Users of a robot arm plug their gripper's air and signals in on top of its elbow housing. One plate must present these outlets.

- Mounting: two M6 threads 34 mm apart, level, on the housing's flat rear face. The housing's top edge is 30 mm above them.
- The outlets look forward over the housing, so all of them must clear its top.
- Signal socket: flange 44 mm square, body Ø28, four M4 screws on a 34 mm square.
- Two G 3/8 bulkhead air unions, 22 mm across flats, each with a lock nut behind.
- Hoses may pull with 100 N in any direction.
- Either union must be free to turn past the other.
- Dust and splashes; 600 plates a year.

A flat plate is enough, since the housing's rear face is flat and the outlets only have to stand above it. I use 5 mm S235, laser-cut: thick enough to tap M4 for the socket, so only the air unions need nuts.

The plate is 99 mm high and 82 wide. The socket sits to one side in a Ø29 hole. The unions stand one above the other beside it, in Ø17 holes 28 mm apart. A 22 mm hexagon measures 25.4 across corners, so the two pass each other with 2.6 mm to spare. The lower union's centre is 44 mm above the screws, and its corners just clear the housing.

A 100 N pull on the upper union, 72 mm above the screws, gives 7.2 N m. Through the two screw holes that is about 25 MPa. Powder coating finishes it.

CAD program (FreeCAD, mm):

```python
"""Outlet plate, as it stands on the housing: x looks forward and z up. The housing's rear face is at x = 100, and the two M6 screws are at z = 308."""

import FreeCAD as App
import Part
from FreeCAD import Vector

SHEET = 5
CLEAR = {3: 3.4, 4: 4.5, 5: 5.5, 6: 6.6, 8: 9, 10: 11, 12: 13.5, 16: 17.5, 20: 22}
USER_D = 32
USER_SCREWS = 34
CASE_X = (100, 300)
REAR_SCREWS_Z = 308
USER_PLATE_Y = (62, 96)


def grid(size, centre=(0, 0)):
    return [(centre[0] + u * size[0] / 2, centre[1] + v * size[1] / 2) for u, v in ((-1, -1), (1, -1), (1, 1), (-1, 1))]


def disc(d, centre):
    """A cutter of diameter d along x, through the plate at centre (y, z)."""
    return Part.makeCylinder(d / 2, SHEET + 2, Vector(CASE_X[0] - SHEET - 1, *centre), Vector(1, 0, 0))


OUTLET_AT, OUTLET_AIR = (68, 366), [(108, 352), (108, 380)]  # (y, z) of the tool's socket and air outlets
OUTLET_POINTS = grid((USER_SCREWS,) * 2, OUTLET_AT)

plate = Part.makeBox(SHEET, 124 - 42, 396 - 297, Vector(CASE_X[0] - SHEET, 42, 297))
corners = [e for e in plate.Edges if e.BoundBox.XLength > SHEET / 2]
plate = plate.makeFillet(6, corners)

holes = [disc(CLEAR[6], (y, REAR_SCREWS_Z)) for y in USER_PLATE_Y]
holes += [disc(USER_D - 3, OUTLET_AT)]
holes += [disc(17, p) for p in OUTLET_AIR]
holes += [disc(4, p) for p in OUTLET_POINTS]

result = plate.cut(holes)
Part.show(result)
```
